- Moving barrel of an outboard steering cylinder, 2,000 a year. It slides 185 mm along a fixed rod and must hold 105 bar.
- Datum: bore axis and mid length. A 35 mm piston seal runs in the bore.
- End cartridges: flanges seat 147 mm from the middle, M40 × 1.5 threads lie from 123 to 132 mm, and O-ring pilots reach in to 113.5 mm. Oil pushes each outward with 6.8 kN. An M8 countersunk screw from the front, at 136.5 mm, locks each.
- Hose tees: ISO 6149 M14 × 1.5 ports, 110 mm either side, on faces 33 mm in front of the axis.
- Link plate: lies 44 mm above the axis. Its M12 × 1.25 screws, with 12.5 mm fitted shanks, stand 89.5 and 122.5 mm to the right, 4.5 mm behind the axis. It pulls 4.4 kN along and 2.3 kN across.
- A left-hand version must use the same barrel.
- Salt spray and sun. The shop cannot weld aluminium.

Ports and a plate seat on a round tube would have to be welded on, which this shop cannot do. One 6061-T6 extrusion carries both: a thick front wall and a rib on top.

The ports are drilled 14.3 mm deep, and the front wall has 15.5 mm behind the milled port faces. The 8.5 mm back wall would be pierced. The rib is 25 mm wide and is milled away in the middle to save mass, leaving a pad near each end. Both pads are drilled, so the left-hand version needs no new barrel. The screw holes stop 22 mm down, which leaves 1.8 mm above the cartridge seat. Ports and screw holes must both be finished with flat-bottomed cutters: at full depth, an ordinary drill's point would reach 3.8 mm further in a port and 3.2 mm further in a screw hole, and break into the bore and the cartridge seat.

The cartridge mouths thin the back wall to 5.8 mm. Even with oil behind it, the stress there would be 10.5 × 20.2 / 5.8 = 37 MPa, so the threads set the wall.

The seats are turned true to the rough-honed bore, and lead-ins protect the O-rings. Hard anodising guards against salt and wear, and the bore is then polished for the seal.

The model, in CadQuery:

```python
"""Barrel."""

import math
import cadquery as cq

BORE = 35
HONED = BORE + 0.04  # H8 once anodised
BARREL_HALF, BARREL_R, BELLY = 147, 26, 9.5  # the front wall is thicker by BELLY, for the ports
PAD_Y, PAD_Z, PAD_W, RIB_BLEND = 4.5, 44, 25, 15
SADDLE_Z, SADDLE_TOP, SADDLE_FOOT, SADDLE_R, SADDLE_EDGE = 26.5, 78, 73, 14, 3
END_BEVEL = (36, 25)  # from this radius outward, at this angle
FLAT_Y, FLAT_FROM, FLAT_R = -33, 73, 20  # port faces
PAD_X, PAD_PITCH = 106, 33
PAD_SCREW = 12
PAD_DRILL = 10.8
PAD_TAPPED = 20
PAD_DRILLED = 22
SHANK_SEAT = (12.5, 4.5)  # H7, for the plate screws' fitted shanks
PAD_HOLES = [side * PAD_X + end * PAD_PITCH / 2 for side in (-1, 1) for end in (-1, 1)]
PORT_X, PORT, PORT_PITCH, PASSAGE = 110, 14, 1.5, 4  # ISO 6149-1 port M14 x 1.5
PORT_CONE, PORT_TAPPED, PORT_DRILLED = [(15.8, 0), (14.5, 2.4), (PORT - PORT_PITCH, 3.4)], 12, 14.3  # its O-ring seat, as (diameter, depth)
LOCK_X = 136.5
LOCK = 8
LOCK_SINK = 18.4
MOUTH_D, MOUTH_L, RELIEF_W, BORE_LEAD = 40.4, 15, 2.65, (0.7, 1.5)  # cartridge seat
GLAND = 40
GLAND_END = 24


def turned(*profile):
    """A body of revolution about z, from (diameter, z) points."""
    return (
        cq.Workplane("XZ")
        .polyline([(d / 2, z) for d, z in profile])
        .close()
        .revolve(360, (0, 0, 0), (0, 1, 0))
    )


def barrel_body():
    back = PAD_Y + PAD_W / 2
    lean = math.atan2(PAD_Z, back) - math.acos(BARREL_R / math.hypot(PAD_Z, back))  # the rib's back is tangent to the tube
    y, z = BARREL_R * math.cos(lean), BARREL_R * math.sin(lean)
    # the rib's front has the same lean and meets the belly's arc at this angle
    meet = math.pi - lean - math.acos(1 - (2 * PAD_Y + BELLY) * math.cos(lean) / BARREL_R)
    foot = (-BELLY + BARREL_R * math.cos(meet), BARREL_R * math.sin(meet))
    return (
        cq.Workplane("YZ", origin=(-BARREL_HALF, 0, 0))
        .moveTo(y, z)
        .lineTo(back, PAD_Z)
        .lineTo(back - PAD_W, PAD_Z)
        .lineTo(*foot)
        .threePointArc((-BELLY - BARREL_R, 0), (-BELLY, -BARREL_R))
        .lineTo(0, -BARREL_R)
        .threePointArc((BARREL_R * math.sqrt(0.5), -BARREL_R * math.sqrt(0.5)), (y, z))
        .close()
        .moveTo(0, 0)
        .circle(HONED / 2)
        .extrude(2 * BARREL_HALF)
        .edges(cq.selectors.NearestToPointSelector((0, *foot)))
        .fillet(RIB_BLEND)
    )


def saddle_cut():
    half = [(SADDLE_FOOT, SADDLE_Z), (SADDLE_TOP, PAD_Z), (PAD_X, PAD_Z), (PAD_X, PAD_Z + 20)]
    return (
        cq.Workplane("XZ", origin=(0, BARREL_R, 0))
        .polyline(half + [(-x, z) for x, z in reversed(half)])
        .close()
        .extrude(2 * BARREL_R)
        .edges("|Y and <Z")
        .fillet(SADDLE_R)
        .edges(cq.selectors.BoxSelector((-SADDLE_TOP - 1, -1, PAD_Z - 1), (SADDLE_TOP + 1, 1, PAD_Z + 1)))
        .fillet(SADDLE_EDGE)
    )


bevel = 15 * math.tan(math.radians(END_BEVEL[1]))
floor = GLAND_END + RELIEF_W
front = cq.Workplane("XZ", origin=(0, FLAT_Y, 0))

flats = (
    front.rarray(2 * BARREL_HALF, 1, 2, 1)
    .slot2D(2 * (BARREL_HALF - FLAT_FROM), 2 * FLAT_R)
    .extrude(BELLY)
)
barrel = barrel_body().cut(saddle_cut()).cut(flats)

mouth = turned((0, 0), (MOUTH_D, 0), (MOUTH_D, MOUTH_L), (GLAND, MOUTH_L), (GLAND, GLAND_END), (MOUTH_D, GLAND_END), (MOUTH_D, floor),
               (BORE + 2 * BORE_LEAD[0], floor), (HONED, floor + BORE_LEAD[1]), (0, floor + BORE_LEAD[1]))
end_bevel = turned((2 * END_BEVEL[0], 0), (2 * END_BEVEL[0] + 30, 0), (2 * END_BEVEL[0] + 30, bevel))
for tool in (mouth, end_bevel):
    tool = tool.rotate((0, 0, 0), (0, 1, 0), -90).translate((BARREL_HALF, 0, 0))
    barrel = barrel.cut(tool).cut(tool.mirror("YZ"))

pad_points = [(x, 0) for x in PAD_HOLES]
barrel = (
    barrel.copyWorkplane(cq.Workplane("XY", origin=(0, PAD_Y, PAD_Z)))
    .pushPoints(pad_points)
    .cboreHole(PAD_SCREW, SHANK_SEAT[0], SHANK_SEAT[1], PAD_TAPPED)
    .pushPoints(pad_points)
    .hole(PAD_DRILL, PAD_DRILLED)
)

seat = (
    turned((0, 0), *[(d, -depth) for d, depth in PORT_CONE], (0, -PORT_CONE[-1][1]))
    .rotate((0, 0, 0), (1, 0, 0), 90)
    .translate((PORT_X, FLAT_Y, 0))
)
barrel = (
    barrel.cut(seat)
    .cut(seat.mirror("YZ"))
    .copyWorkplane(front)
    .rarray(2 * PORT_X, 1, 2, 1)
    .hole(PORT, PORT_TAPPED)
    .rarray(2 * PORT_X, 1, 2, 1)
    .hole(PORT - PORT_PITCH, PORT_DRILLED)
    .rarray(2 * PORT_X, 1, 2, 1)
    .hole(PASSAGE, -FLAT_Y)
    .rarray(2 * LOCK_X, 1, 2, 1)
    .cskHole(LOCK, LOCK_SINK, 90, -FLAT_Y)
)

result = barrel
```
